- Job: closes the neck of a robot arm's base, carries the arm's reducer on top and its motor below. 1,000 a year.
- Datum: neck face z = 0, joint axis, front at −x.
- Base: bore Ø100, neck Ø132, twelve M4 threads on Ø120 from 15°, Ø4 dowel at (59, 0).
- Motor, shaft up: pilot Ø50 × 3, four M5 screws on Ø70.
- Reducer: spigot Ø85, sixteen M4 threads on Ø77, its face 14 mm above the motor's. Its Ø110 outer ring turns.
- A Ø22 hub passes through; grease above must not reach the motor. Seal: 22 × 35 × 7.
- The turning link's underside is at z = 25. A Ø13 screw head hangs from it to z = 17 at radius 63, starting at the rear, and must be stopped at 135° either way.
- A 3 mm gauge pin comes down at (−63, 0).
- Loads: 210 N m tilting, 137 N m turning.

Motor, seal and reducer must share one axis, so the flange is turned from 6061-T6 and all three seats are bored in it. A Ø99.97 spigot, 9 mm long, centres it in the neck.

The body is 13 mm thick. An 8 mm deep recess takes the reducer, which leaves the required 14 mm between the two mounting faces. The motor's M5 threads are blind, 9.5 mm deep, and stop 4.5 mm short of the grease.

Tilting loads the worst neck screw with 4 × 210 / (12 × 0.12) = 583 N, light for an M4.

The stop is a raised sector, milled to ±39° about the front. The screw head covers asin(6.5 / 63) = 6°, so contact comes at 180 − 39 − 6 = 135°. The sector reaches z = 24: it meets 7 mm of the head and clears the link by 1 mm. Its inner radius of 57.5 mm clears the turning ring by 2.5 mm. The gauge hole is in its top.

The model, in FreeCAD:

```python
"""J1 flange."""

import math

import FreeCAD as App
import Part
from FreeCAD import Vector

CLEAR = {2.5: 2.9, 3: 3.4, 4: 4.5, 5: 5.5, 6: 6.6, 8: 9}
COUNTERBORE = {3: 6, 4: 7.5, 5: 9.5}
PLAY, LEAD_IN = 0.03, 0.5  # off the diameter of every spigot; chamfer of every seat
PIN_DEPTH = 7
DOWEL_SLIP = 4.02
ORIGIN_D = 3
ORIGIN_R = 63
ORIGIN_DEPTH = 6


def polar(r, angle):
    return r * math.cos(math.radians(angle)), r * math.sin(math.radians(angle))


def circle_of(d, count, start=0):
    return [polar(d / 2, start + k * 360 / count) for k in range(count)]


FRAME_60 = dict(pilot=50, pilot_h=3, holes=circle_of(70, 4, 45))
SIZE_25 = dict(spline_d=85, inner=circle_of(77, 16, 11.25), motor=14)
SEAL_D, SEAL_T, SEAL_BACK = 35, 7, 26  # DIN 3760 22 x 35 x 7
NECK_D = 132
NECK_BORE = 100
FLANGE_SCREWS = circle_of(120, 12, 15)
FLANGE_DOWEL = (59, 0)  # clocks the flange with its stop sector
FLANGE_T, FLANGE_SPIGOT, SPLINE_RECESS = 13, 9, 8
SECTOR_R, SECTOR_ANGLE = 57.5, 39
SECTOR_H = 11  # meets 7 of the 8 mm of the stop screw's head


def outline(points):
    """A flat face through corners (x, y, z)."""
    corners = [Vector(*p) for p in points]
    return Part.Face(Part.makePolygon(corners + corners[:1]))


def holes(d, z0, z1, at):
    return [Part.makeCylinder(d / 2, z1 - z0, Vector(x, y, z0)) for x, y in at]


def j1_flange_outside():
    r, spigot, top, c = NECK_D / 2, (NECK_BORE - PLAY) / 2, FLANGE_T + SECTOR_H, LEAD_IN
    return [(spigot - c, -FLANGE_SPIGOT), (spigot, c - FLANGE_SPIGOT), (spigot, 0), (r - c, 0), (r, c), (r, top - c), (r - c, top)]


def motor_bore(face):
    """Pilot seat of a 60 mm servo, shoulder and lip seal seat, from the motor's face inward."""
    pilot, pilot_h, c, depth = FRAME_60["pilot"] / 2, FRAME_60["pilot_h"], LEAD_IN, SIZE_25["motor"]
    steps = [
        (pilot + c, 0),
        (pilot, c),
        (pilot, pilot_h + c),
        (SEAL_BACK / 2, pilot_h + c),
        (SEAL_BACK / 2, depth - SEAL_T),
        (SEAL_D / 2, depth - SEAL_T),
        (SEAL_D / 2, depth - c),
        (SEAL_D / 2 + c, depth),
    ]
    return [(r, face + z) for r, z in steps]


def j1_flange_inside():
    r, c = SIZE_25["spline_d"] / 2, LEAD_IN
    return [*motor_bore(-FLANGE_SPIGOT), (r, FLANGE_T - SPLINE_RECESS), (r, FLANGE_T - c), (r + c, FLANGE_T), (SECTOR_R, FLANGE_T), (SECTOR_R, FLANGE_T + SECTOR_H)]


profile = outline([(r, 0, z) for r, z in j1_flange_outside() + j1_flange_inside()[::-1]])
flange = profile.revolve(Vector(0, 0, 0), Vector(0, 0, 1), 360)

x, y = polar(NECK_D, 180 - SECTOR_ANGLE)
around = outline([(u, v, FLANGE_T) for u, v in [(0, 0), (x, -y), (NECK_D, -y), (NECK_D, y), (x, y)]])
flange = flange.cut(around.extrude(Vector(0, 0, SECTOR_H)))  # leaves the stop sector

flange = flange.cut(holes(CLEAR[4], 0, FLANGE_T, FLANGE_SCREWS))
flange = flange.cut(holes(COUNTERBORE[4], FLANGE_T - 4.5, FLANGE_T + SECTOR_H, FLANGE_SCREWS))
flange = flange.cut(holes(CLEAR[4], -FLANGE_SPIGOT, FLANGE_T, SIZE_25["inner"]))
flange = flange.cut(holes(COUNTERBORE[4], -FLANGE_SPIGOT, 4.5 - FLANGE_SPIGOT, SIZE_25["inner"]))
flange = flange.cut(holes(5, -FLANGE_SPIGOT, 9.5 - FLANGE_SPIGOT, FRAME_60["holes"]))
flange = flange.cut(holes(DOWEL_SLIP, 0, PIN_DEPTH, [FLANGE_DOWEL]))
flange = flange.cut(holes(ORIGIN_D, FLANGE_T + SECTOR_H - ORIGIN_DEPTH, FLANGE_T + SECTOR_H, [(-ORIGIN_R, 0)]))

result = flange.removeSplitter()
Part.show(result)
```
